We need the pump wheel for a pool cleaner: 16 m³/h of filtered pool water, straight up. The motor gives 0.25 N m at 2,800 rpm and always turns counter-clockwise, seen from above.

Its 8 mm shaft stands upright. Measured down from the shaft's end, a flat 3 mm from the axis runs for 16 mm, and the end has an M4 thread 10 mm deep. The wheel runs in a fixed round duct. The duct's foot is 18.7 mm below the shaft's end, where the bore is 75 mm; 30 mm higher it has narrowed to 74 mm. A nozzle begins 17 mm above the shaft's end. Duct and nozzle are one piece, which lifts off once its two screws are out. The shaft seal's housing ends 33 mm below the shaft's end.

Fine grit under 0.1 mm gets through the filter. A dealer must be able to take the wheel off from above. Yearly need: 20,000.

A large flow at low pressure suits an axial wheel. I make it 71 mm across, which leaves just under 2 mm to the duct all round: room for play in the shaft without losing much water past the tips. The hub is 15 mm, so the blades sweep 3,780 mm².

At a pitch of 58 mm and 2,800 rpm the blades would screw forward at 2.7 m/s. If 56% of that is lost to slip, 1.19 m/s remains, which is 16 m³/h. The slip must be tested.

Three blades of 90° each leave 30° gaps between them in plan. They never overlap, so the two mould halves meet along the blades' edges and no slides are needed. PP-GF30 stays stiff in water. The blades thicken toward the hub, where they bend most.

The D-shaped bore takes the torque on the shaft's flat. A 3 mm wall closes its top, with a 4.3 mm hole for one M4 screw that comes out from above.

The part in CadQuery (millimetres):

```python
"""Propeller. z points up, and the shaft's end lies at z = 219."""

import math
import cadquery as cq

WALL = 3
DRAFT = 0.6
SHAFT_D = 8
SHAFT_FLAT = 3
PUMP_SHAFT_Z = 219
HUB_Z = 204
PROPELLER_R, PROPELLER_HUB, BLADES, BLADE_PITCH, BLADE_SPAN, BLADE_Z = 35.5, 15, 3, 58, 90, 213


def pin(d, z0, z1, draft):
    """A boss or core pin, d across at z0, which narrows toward z1."""
    length = abs(z1 - z0)
    end_r = d / 2 - length * math.tan(math.radians(draft))
    return cq.Workplane(obj=cq.Solid.makeCone(d / 2, end_r, length, cq.Vector(0, 0, z0), cq.Vector(0, 0, z1 - z0)))


def around(count, shape):
    return cq.Workplane().newObject(
        [shape.moved(cq.Location((0, 0, 0), (0, 0, 1), 360 * k / count)) for k in range(count)]
    )


def turned(angle, *points):
    """A flat outline through the axis, given as (radius, z) and turned to the angle."""
    c, s = math.cos(math.radians(angle)), math.sin(math.radians(angle))
    return cq.Wire.makePolygon([cq.Vector(r * c, r * s, z) for r, z in points], close=True)


def d_shape(d, flat, z0, z1, draft=0):
    """A shaft or bore with a flat at +y."""
    lean = abs(z1 - z0) * math.tan(math.radians(draft))
    side = (
        cq.Workplane("YZ", origin=(-d, 0, 0))
        .polyline([(flat, z0), (flat - lean, z1), (d, z1), (d, z0)])
        .close()
        .extrude(2 * d)
    )
    return pin(d, z0, z1, draft).cut(side)


def blade_height(angle):
    return BLADE_Z - BLADE_PITCH * angle / 360


def under_blade():
    """The wedge between a blade's middle and the foot of the hub; its rim leans, and a ramp leads down from its high end."""
    def section(angle, top):
        return turned(angle, (5, HUB_Z - 1), (PROPELLER_R + 8, HUB_Z - 1), (PROPELLER_R + 6, top), (5, top))

    angles = [(BLADE_SPAN + 4) * (k / 8 - 0.5) for k in range(9)]
    wedge = [section(a, blade_height(a)) for a in angles]
    ramp = cq.Solid.makeLoft([section(angles[0] - 10, HUB_Z - 0.5), wedge[0]], True)
    return cq.Workplane(obj=cq.Solid.makeLoft(wedge)).union(cq.Workplane(obj=ramp))


def make_propeller():
    """At 2800 rpm and 56% slip the blades move 1.19 m/s through 3780 mm2: 16 m3/h."""
    sections = []
    for k, (reach, t) in enumerate([(0.86, 0.6), (0.98, 1), (1, 1.2), (1, 1.3), (1, 1.2), (0.98, 1), (0.86, 0.6)]):
        angle = BLADE_SPAN * (k / 6 - 0.5)
        z, root = blade_height(angle), PROPELLER_HUB / 2 - 1
        sections.append(
            turned(
                angle,
                (root, z - 1.5 * t),
                (reach * PROPELLER_R, z - 0.8 * t),
                (reach * PROPELLER_R, z + 0.8 * t),
                (root, z + 1.5 * t),
            )
        )
    # draft for the lower half of the mould
    foot = pin(PROPELLER_HUB + 0.2, HUB_Z, PUMP_SHAFT_Z + WALL, draft=-1).intersect(under_blade())
    return (
        pin(PROPELLER_HUB, HUB_Z, PUMP_SHAFT_Z + WALL, draft=1)
        .union(around(BLADES, foot.val()))
        .union(around(BLADES, cq.Solid.makeLoft(sections)))
        .cut(d_shape(SHAFT_D + 0.02, SHAFT_FLAT + 0.01, PUMP_SHAFT_Z, HUB_Z - 1, -DRAFT))
        .cut(cq.Workplane("XY", origin=(0, 0, PUMP_SHAFT_Z)).circle(4.3 / 2).extrude(WALL))
    )


result = make_propeller()
```
